- Closes the lower end of a spring-loaded oil accumulator in a prosthetic knee, just above the socket for the shin tube.
- Datum: the end face of the tube socket, on the common axis; heights run upward.
- The body offers a 27 mm bore from 0 to 4 mm, then an M26 x 1 thread from 4 to 10.5 mm.
- A coil spring of 21.4 mm outside diameter stands on this part, with its lower end at 2.6 mm. It pushes with up to 196 N.
- The piston above has a skirt of 22 to 23.9 mm diameter and must be stopped at 9.5 mm.
- Rain and sweat collect in the tube and must not reach the spring. The tube may touch the datum face.
- Fitted and removed from below, through the 30 mm socket.
- 1,500 a year.

The part has to seal, carry a spring and stop a piston within 9.5 mm of height, so I make it a closed cup, turned from 7075. The spring stands in a 22 mm pocket, which leaves 0.3 mm all round. The floor is 2.5 mm thick. Its underside lies 0.1 mm above the socket's end face, so the tube never bears on it.

The rim ends at 9.5 mm and is the piston's stop. Outside, the M26 thread starts after a relief, where the wall is thinnest at 1.3 mm; that is ample for 196 N. Water is kept out by a 1 mm O-ring in a groove of the 26.9 mm head, below the thread.

A slot or hexagon would cut deep into the floor. Two blind holes of 3 mm for a pin spanner are only 1.5 mm deep and leave 1 mm closed.

The part in OpenSCAD (millimetres):

```openscad
// Accumulator cap. A closed cup that keeps the tube's water off the spring. Its rim stops the piston.
//
// z = 0 is its underside, 0.1 above the socket's end face. TUBE_DEPTH, STORE_SEAT and the names that end in _Z count from the socket's mouth, 38 below that face.

$fn = 96;
eps = 0.01;

TUBE_DEPTH = 38;
STORE_THREAD = 26;
STORE_HEAD_D = 27;
STORE_SEAT = 42;
STORE_RIM_Z = 47.5;
STORE_PINS = [3, 8, 1.5];
STORE_POCKET = [22, 16.5];
STORE_CAP_Z = TUBE_DEPTH + 0.1;
STORE_SPRING_Z = 40.6;
STORE_CAP_GROOVE = [25.4, 1.1, 2.5];
SIDES = [-1, 1];

module groove(size) {
    d = size[0];
    start = size[1];
    end = size[2];
    translate([d / 2, start]) square([6, end - start]);
}

STORE_HEAD = STORE_SEAT - STORE_CAP_Z;
STORE_FLOOR = STORE_SPRING_Z - STORE_CAP_Z;
STORE_RIM = STORE_RIM_Z - STORE_CAP_Z;
STORE_CAP = [
    [0, 0],
    [STORE_HEAD_D / 2 - 0.04, 0],
    [STORE_HEAD_D / 2 - 0.04, STORE_HEAD],
    [STORE_THREAD / 2, STORE_HEAD],
    [STORE_THREAD / 2, STORE_RIM - 0.7],
    [STORE_THREAD / 2 - 0.7, STORE_RIM],
    [STORE_POCKET[0] / 2, STORE_RIM],
    [STORE_POCKET[0] / 2, STORE_FLOOR],
    [0, STORE_FLOOR]
];
STORE_RELIEF = [STORE_THREAD - 1.4, STORE_HEAD, STORE_HEAD + 1.5];

d = STORE_PINS[0];
radius = STORE_PINS[1];
depth = STORE_PINS[2];

difference() {
    rotate_extrude() difference() {
        polygon(STORE_CAP);
        groove(STORE_RELIEF);
        groove(STORE_CAP_GROOVE);
    }
    for (s = SIDES)
        translate([s * radius, 0, -eps]) cylinder(d = d, h = depth + eps);
}
```
